This plate seats a wafer probe head on its card and sets the position of a small guide plate inside. Datum: centre of the card seat, z upward.

- Card: M1.6 screws at radius 17.4 mm, 30° and every 90°; studs 2.5 mm across, 0.5 high, at radius 16.2 on the axes; key pin 1.5 across, 1 high, at (-12.5, 12.5); pedestal opening 16 mm square, corner radius 2.
- Guide plate: 20.98 mm square, corner radius 2.5, centred at (-0.13, -0.13), underside at z 0.6. It arrives 0.13 mm out of place in x and y. A loose frame above it reaches z 2.18.
- A flat plate 0.25 mm thick bears on the top, clear of the frame.
- Dowels of 2.5 mm reach down to z 0.85 at the lowest, above the studs; the plate must stay centred on them from -55 to 180 °C.
- M2 screws at radius 16.8, 14.5° and every 90°, heads 3.8 x 0.35, sunk below the seat, about 300 N each.
- A hook must reach the rim of the second layer above from below, at (±19.2, 0).
- Outline within radius 20. 300 a year.

The plate must stay flat and keep its size over 235 K, under loads that only press on it. Silicon nitride suits that. It is diamond-ground from a fired blank and lapped, with no threads.

I make it 2.2 mm thick, so the frame ends 0.02 mm below the top. The nest is 21 mm square, 0.02 more than the guide plate, and leaves a 0.6 mm ledge around the 16 mm window. Its 0.3 mm lead-in chamfer catches a guide that arrives 0.13 mm out of place.

The dowel slots are 2.53 wide and 3.2 long, pointing at the centre: heat can move the plate along them but not off centre. The card's studs use the same slots from below. Screw seats 0.8 deep sink the heads 0.45 mm and leave 1.4 mm of ceramic, pressed at about 300/7.5 = 40 MPa. Two cut-outs in the rim, beyond x = ±18.8, let the hook in. The key pin gets a blind hole of 1.8 mm, 1.2 deep.

The model, in CadQuery:

```python
"""Base plate."""

import math
import cadquery as cq

RIM_R, FLAT, FAR_FLAT, CLEAR = 20, 15.7, 19.5, 21
SCALLOP = [(-CLEAR, -FLAT, 0), (-7.4, -FLAT, 1), (-5.6, -14.4, 2)]
NEAR_LOBE = [(-2.7, -17.3, 1.6), (-2.7, -CLEAR, 0), (FLAT, -CLEAR, 0)]
RIGHT_LOBE = [(FLAT, -4, 1.6), (17.6, -3.2, 2), (CLEAR, 0.2, 0)]
FAR_LOBE = [(CLEAR, FLAT, 0), (4.3, FLAT, 1.6), (0.5, FAR_FLAT, 2)]
LEFT_LOBE = [(-FLAT, FAR_FLAT, 0), *[(-x, -y, r) for x, y, r in RIGHT_LOBE]]
NEAR_LOBE_R, FLAT_BLEND_R = 1.5, 2
INDEX_R, INDEX_DEPTH, INDEX_ANGLE = 2.4, 0.5, 129.5  # groove that shows which way round the head goes
RELIEF = [(18.8, -3, 0), (CLEAR, -3, 0), (CLEAR, 4, 0), (18.8, 1.4, 1)]  # lets the hook reach the second layer above
EDGE_CHAMFER, MOUTH_CHAMFER = 0.25, 0.1
BASE_T = 2.2
SCREW_R, SCREW_ANGLE = 16.8, 14.5
SCREW_CLEAR = 2.2
SCREW_SEAT_D = 4
CLAMP_SEAT_DEPTH = 0.8
DOWEL_R = 16.2
DOWEL_D = 2.5
SLOT_W, SLOT_L = DOWEL_D + 0.03, 3.2  # radial slots: the plate grows with heat about its centre
MOUNT_R, MOUNT_ANGLE = 17.4, 30
MOUNT_D = 1.8
KEY_AT, KEY_D, KEY_DEPTH = (-12.5, 12.5), 1.8, 1.2  # for the card's key pin, 1.5 across and 1 high: the head seats one way only
SHIFT = 0.13  # the nest holds the guide plate so far off centre in -x and -y
WINDOW, WINDOW_R = 16, 2  # takes the pedestal of the card's space transformer
NEST = 21
NEST_R = 2.5
NEST_LEAD = 0.3
LEDGE_T = 0.6


def polar(r, angle):
    return r * math.cos(math.radians(angle)), r * math.sin(math.radians(angle))


def four(r, angle):
    return [polar(r, angle + 90 * k) for k in range(4)]


SCREWS = four(SCREW_R, SCREW_ANGLE)
MOUNTS = four(MOUNT_R, MOUNT_ANGLE)


def upright_at(x, y):
    return cq.selectors.NearestToPointSelector((x, y, BASE_T / 2))


def rounded(corners):
    shape = cq.Workplane("XY").polyline([(x, y) for x, y, _ in corners]).close().extrude(BASE_T)
    for x, y, r in corners:
        if r:
            shape = shape.edges(upright_at(x, y)).fillet(r)
    return shape


def is_flat_end(edge):
    c = edge.Center()
    return math.isclose(max(abs(c.x), abs(c.y)), FLAT, abs_tol=1e-4) and math.isclose(math.hypot(c.x, c.y), RIM_R, abs_tol=1e-4)


def disc_within(corners):
    index = cq.Workplane("XY").pushPoints([polar(RIM_R + INDEX_R - INDEX_DEPTH, INDEX_ANGLE)]).circle(INDEX_R).extrude(BASE_T)
    return (
        cq.Workplane("XY")
        .circle(RIM_R)
        .extrude(BASE_T)
        .intersect(rounded(corners))
        .edges("|Z")
        .filter(is_flat_end)
        .fillet(FLAT_BLEND_R)
        .cut(index)
    )


def outline():
    shape = disc_within(SCALLOP + NEAR_LOBE + RIGHT_LOBE + FAR_LOBE + LEFT_LOBE)
    return shape.edges(upright_at(NEAR_LOBE[0][0], -RIM_R)).fillet(NEAR_LOBE_R)


def relieved_outline():
    relief = rounded(RELIEF)
    return outline().cut(relief).cut(relief.rotate((0, 0, 0), (0, 0, 1), 180))


def fixing_holes(mount_d):
    """Slots for the dowels and studs, and holes for the M2 and the card's screws."""
    return (
        cq.Workplane("XY")
        .polarArray(DOWEL_R, 0, 360, 4)
        .slot2D(SLOT_L, SLOT_W)
        .pushPoints(SCREWS)
        .circle(SCREW_CLEAR / 2)
        .pushPoints(MOUNTS)
        .circle(mount_d / 2)
        .extrude(BASE_T)
    )


def rounded_square(side, r, height):
    return cq.Workplane("XY").box(side, side, height, centered=(True, True, False)).edges("|Z").fillet(r)


plate = relieved_outline().faces(">Z").edges().chamfer(EDGE_CHAMFER)

plate = plate.cut(fixing_holes(MOUNT_D))
mouths = plate.faces(">Z").val().innerWires()
plate = plate.newObject([e for mouth in mouths for e in mouth.Edges()]).chamfer(MOUTH_CHAMFER)

plate = plate.cut(rounded_square(WINDOW, WINDOW_R, BASE_T))
plate = plate.cut(rounded_square(NEST, NEST_R, BASE_T - LEDGE_T).translate((-SHIFT, -SHIFT, LEDGE_T)))
reach = NEST / 2 + 1
plate = (
    plate.faces(">Z")
    .edges(cq.selectors.BoxSelector((-reach, -reach, 0), (reach, reach, BASE_T + 1)))
    .chamfer(NEST_LEAD)
)

plate = plate.cut(cq.Workplane("XY").pushPoints([KEY_AT]).circle(KEY_D / 2).extrude(KEY_DEPTH))
plate = plate.cut(cq.Workplane("XY").pushPoints(SCREWS).circle(SCREW_SEAT_D / 2).extrude(CLAMP_SEAT_DEPTH))

result = plate
```
